An open nylon drone hull twists under its six arms, and this part closes it round the hatch, 240 times a year, out in the weather. It lies on a lip that measures 301 x 381 mm outside and 275 x 355 mm inside, and a tray of 210 x 260 mm, with a lug reaching y = 155 mm between x = 1 and 53 mm, must pass down through it. From the hull's centre, nose along +x, twelve stiffener tabs of 7 x 2 mm come up at (±14, ±173.7), (±102.4, ±140.9) and (±117.1, ±116.9) mm, the first four with their length along y and the others turned 24° off the x axis, each pushing inward with up to 140 N, while two lid hooks, 24 mm wide and up to 5.3 mm deep, catch edges just aft of x = 126 and -132 mm.

The ring has to be much stiffer than nylon yet thin enough to lie under a lid, so I take 1.52 mm sheet in 6061-T6. A laser cuts outline, slots and holes in one pass, without a tool.

The outline follows the lip, 0.6 mm inside its edge. The opening is 214 x 264 mm, which gives the tray 2 mm all round, and widens to 314 mm over the middle 132 mm for the lug. It is the same on both sides.

Each tab has a slot with 0.1 mm of room on every side. Its push bears on 2 x 1.52 mm of edge: 140 / 3.04 = 46 MPa, well below the sheet's yield. The two hook slots are 6.6 x 28 mm, so a hook can pass, the deeper one with 1.3 mm to spare, and then move aft under the edge. The plate also drops over the tabs with its nose end to the tail; with slots 7.5 mm long both edges then lie 0.9 mm too far aft, and each hook's grip falls from 2.0 to 1.1 mm. At 6.6 mm both slots run from 125.7 to 132.3 mm from the centre, so the grip is 2.0 mm either way round.

Twelve 3.3 mm holes take rivets, which hold the plate down on an elastic adhesive.

The part in build123d (millimetres):

```python
"""Rim plate."""

import math
from build123d import *

WHEELBASE = 1200
CORNER_BEARING, CORNER_HEADING = 31, 24  # a corner rotor seen from the centre; the way its arm points
BEARINGS = (CORNER_BEARING, 90, 180 - CORNER_BEARING, 180 + CORNER_BEARING, 270, -CORNER_BEARING)
HEADINGS = (CORNER_HEADING, 90, 180 - CORNER_HEADING, 180 + CORNER_HEADING, 270, -CORNER_HEADING)
GLUE = 0.1  # play of a bonded seat
HULL_A, HULL_B, FULL_X, FULL_Y = 158, 198, 3.1, 2.7  # half length, half width, and how square the plan is
RIM_T, RIM_IN, RIM_OPENING, RIM_BAYS, RIM_R = 1.52, 8.3, (214, 264, 32), (132, 314, 16), 6  # the plate on the lip
RIVET_HOLE = 3.3
RIVETS_AT = ((141.5, 45), (118, 134), (45, 181))
GUSSET_X = 14
GUSSET_TAB = 7
GUSSETS = {  # along the arm: the wall at the bilge, under and over the stub and under the lip; the hatch's edge; the inner edge; the toe
    "side": (408, 407, 408.5, 413.5, 422.8, 440, 468), "outer": (427, 425, 425.5, 431.5, 441.2, 458, 470), "inner": (425.5, 423, 423.5, 428.5, 437.5, 454, 470)}
GUSSET_SIDES = {  # the arm, and the side of its axis; the inner gussets are those nearer to nose and tail
    "side": [(1, 1), (1, -1), (4, 1), (4, -1)], "outer": [(0, 1), (2, -1), (3, 1), (5, -1)], "inner": [(0, -1), (2, 1), (3, -1), (5, 1)]}
HOOK_W = 24
HOOK_PLAY = 0.3
HOOK_SLOT = 6.6  # both slots then lie equally far from the centre, so the plate fits either way round
TONGUE_X = 126
CATCH_X = -132
PLATE_T = 2
CUT = Mode.SUBTRACT


def polar(r, angle):
    return r * math.cos(math.radians(angle)), r * math.sin(math.radians(angle))


def corners(x, y):
    return [(x, y), (-x, y), (-x, -y), (x, -y)]


def arm_frame(k):
    """On rotor k's axis in the arms' plane, x pointing out along the arm."""
    return Pos(*polar(WHEELBASE / 2, BEARINGS[k])) * Rot(0, 0, HEADINGS[k])


def plan(a, b, z=0):
    """The hull's plan at height z: flat at nose and tail, fuller at the sides."""
    points = []
    for k in range(32):
        c, s = polar(1, 180 + k * 360 / 32)
        near, far = 0.5, 1.5
        for _ in range(40):
            r = (near + far) / 2
            near, far = (r, far) if abs(r * c) ** FULL_X + abs(r * s) ** FULL_Y < 1 else (near, r)
        points.append(Vector(a * r * c, b * r * s, z))
    return Face(Wire([Edge.make_spline(points, periodic=True, parameters=list(range(33)))]))


def rivet_places():
    return [place for x, y in RIVETS_AT for place in corners(x, y)]


def gusset_frames(kind):
    """On the rotors' axes, x pointing in along the arm, y up."""
    return [(k, arm_frame(k) * Pos(0, side * GUSSET_X - PLATE_T / 2) * Rot(90, 180, 0)) for k, side in GUSSET_SIDES[kind]]


with BuildPart() as plate:
    with BuildSketch(mode=Mode.PRIVATE) as opening:
        RectangleRounded(*RIM_OPENING)
        RectangleRounded(*RIM_BAYS)
        fillet([v for v in opening.vertices() if abs(abs(v.X) - RIM_BAYS[0] / 2) + abs(abs(v.Y) - RIM_OPENING[1] / 2) < 0.1], RIM_R)
    with BuildSketch():
        add(plan(HULL_A - RIM_IN, HULL_B - RIM_IN))
        add(opening.sketch, mode=CUT)
        with Locations(*rivet_places()):
            Circle(RIVET_HOLE / 2, mode=CUT)
        with Locations(*[(x - HOOK_PLAY + HOOK_SLOT / 2, 0) for x in (TONGUE_X, CATCH_X)]):
            RectangleRounded(HOOK_SLOT, HOOK_W + 4, 1, mode=CUT)
        for kind, (*_, hatch_edge, _, _) in GUSSETS.items():
            for k, frame in gusset_frames(kind):
                with Locations(Pos((frame * Pos(hatch_edge + GUSSET_TAB / 2, 0, PLATE_T / 2)).position) * Rot(0, 0, HEADINGS[k])):
                    Rectangle(GUSSET_TAB + 2 * GLUE, PLATE_T + 2 * GLUE, mode=CUT)
    extrude(amount=RIM_T)

result = plate.part
```
